- Seals the slot round a robot's tool flange, which floats on a force sensor and must stay free to move by hundredths of a millimetre.
- Datum: the flange's flat upper face, 89 mm across.
- The housing's ledge faces it 1.4 mm above, between 81 and 86 mm diameter.
- Outside 86 mm the housing's skirt comes down to 0.5 mm above the flange. This slot is open to splashes and grit.
- Inward there is free room to the sensor, 70 mm wide.
- The sensor reads to 100 N, so the seal must push softly and evenly.
- Number a year: 4,000.

A solid rubber ring would bridge the sensor and swallow part of the force it should read. Closed-cell EPDM sponge yields easily and takes up no water, and its steady push can be zeroed out.

The ring is cut from 2 mm sheet and squeezed to 1.4 mm, by 30%. That keeps it in contact on both faces while the flange moves.

The outside is 85.8 mm, so the skirt's inner wall locates the ring and holds it back from the open slot. The inside is 79.6 mm, 0.7 mm inward of the ledge's edge, so the ledge's inner edge stays covered if the ring sits off centre.

A flat ring with no other features needs only a steel-rule die, which is cheap at 4,000 a year.

CAD program (build123d, mm):

```python
"""Tool gasket."""

from build123d import *

SPIGOT_R = 40.5
GASKET = 2
TOOL_GASKET_R = 43


def outline(points, plane=Plane.XY):
    """A sketch through corners (u, v), (u, v, chamfer) or (u, v, 0, radius)."""
    with BuildSketch(plane) as sketch:
        Polygon(*[p[:2] for p in points], align=None)
        for u, v, *edge in points:
            if any(edge):
                corner = sketch.vertices().sort_by_distance((u, v, 0))[0]
                if edge[0]:
                    chamfer(corner, edge[0])
                else:
                    fillet(corner, edge[1])
    return sketch.sketch


def ring(inside, outside, low, high, edge=0):
    return [(inside, low, edge if inside else 0), (outside, low, edge), (outside, high, edge), (inside, high, edge if inside else 0)]


points = ring(SPIGOT_R - 0.7, TOOL_GASKET_R - 0.1, 0, GASKET)

with BuildPart() as body:
    revolve(outline(points, Plane.XZ), Axis.Z)

result = body.part
```
